Design the gear on a servo motor's shaft that turns a robot's base axis. 300 a year.

It drives a hardened spur gear of 96 teeth, module 2.5, 20°, with its axis 150 mm away. Measured from the motor's face, that gear's teeth lie from 33 to 58 mm.

The motor's shaft is 35 mm in diameter, with a shoulder at 6 and its end at 57.5. A key 10 wide stands 3 out of it. A disc 42 across, screwed to the shaft's end, will hold your gear against the shoulder. The housing round it is bored to 76.

Torque is 28 N m continuous and 71 at peak, in both directions, at up to 3,000 rpm, in grease. The axis reverses all day, so backlash should be small but never nil.

A centre distance of 150 with 96 teeth of module 2.5 leaves 24 teeth: 2.5 × (24 + 96) / 2 = 150. The tip diameter is 65, which clears the 76 bore.

The peak tooth force is 71 / 0.030 = 2,370 N. Over the mating 25 mm that bends the root with about 110 MPa and presses the flanks with about 670. Case-hardened 16MnCr5 stands both with room to spare and wears slowly under constant reversing.

The teeth run from 30 to 58, so they cover the wheel's full width. Behind them a 50 mm hub reaches back to the shaft's shoulder at 6. It is below the root diameter of 53.75, so the hob runs out freely over it. The far end stands 0.5 past the shaft, so the disc clamps the gear and not the shaft.

The keyway leaves over 5 mm under the tooth roots. Teeth are cut 0.1 thin for backlash. The bore is ground after hardening.

CAD program (CadQuery, mm):

```python
"""Pinion."""

import math
import cadquery as cq


def polar(radius, angle):
    return radius * math.cos(math.radians(angle)), radius * math.sin(math.radians(angle))


SHAFT = 35
SHAFT_L = 58
KEY = 10
KEY_UP = 3  # a key stands so far out of its shaft
MODULE = 2.5
PINION_TEETH = 24
GEAR_W = 25
BACKLASH = 0.1
PINION_W = GEAR_W + 3
PINION_Z = SHAFT_L - PINION_W
HUB_Z = 6
HUB_RADIUS = 25


def gear_outline(plane, teeth):
    """Involute teeth of 20 degrees, one of them centred on x."""
    pitch, roll = MODULE * teeth / 2, lambda a: math.degrees(math.tan(a) - a)
    base, root, tip = pitch * math.cos(math.radians(20)), pitch - 1.25 * MODULE, pitch + MODULE
    half = lambda r: 90 / teeth - math.degrees(BACKLASH / 2 / pitch) + roll(math.radians(20)) - roll(math.acos(min(base / r, 1)))
    start = max(base, root)
    radii = [start + (tip - start) * share for share in (0, 0.15, 0.4, 0.7, 1)]
    wire = plane.moveTo(*polar(root, -half(root)))
    for k in range(teeth):
        middle = 360 * k / teeth
        rising = [polar(r, middle - half(r)) for r in radii]
        falling = [polar(r, middle + half(r)) for r in reversed(radii)]
        if k:
            wire = wire.lineTo(*polar(root, middle - half(root)))
        if root < base:
            wire = wire.lineTo(*rising[0])
        wire = wire.spline(rising[1:], includeCurrent=True)
        wire = wire.lineTo(*falling[0])
        wire = wire.spline(falling[1:], includeCurrent=True)
        if root < base:
            wire = wire.lineTo(*polar(root, middle + half(root)))
    return wire.close()


teeth = gear_outline(cq.Workplane("XY", origin=(0, 0, PINION_Z)), PINION_TEETH).extrude(PINION_W)

hub = (
    cq.Workplane("XY", origin=(0, 0, HUB_Z))
    .circle(HUB_RADIUS)
    .extrude(PINION_Z - HUB_Z)
    .faces("<Z")
    .edges()
    .chamfer(1)
)

bore = cq.Workplane("XY").circle(SHAFT / 2).extrude(SHAFT_L)
keyway = cq.Workplane("XY").box(SHAFT / 2 + KEY_UP + 0.3, KEY, SHAFT_L, centered=(False, True, False))  # DIN 6885

result = teeth.union(hub).cut(bore).cut(keyway)
```
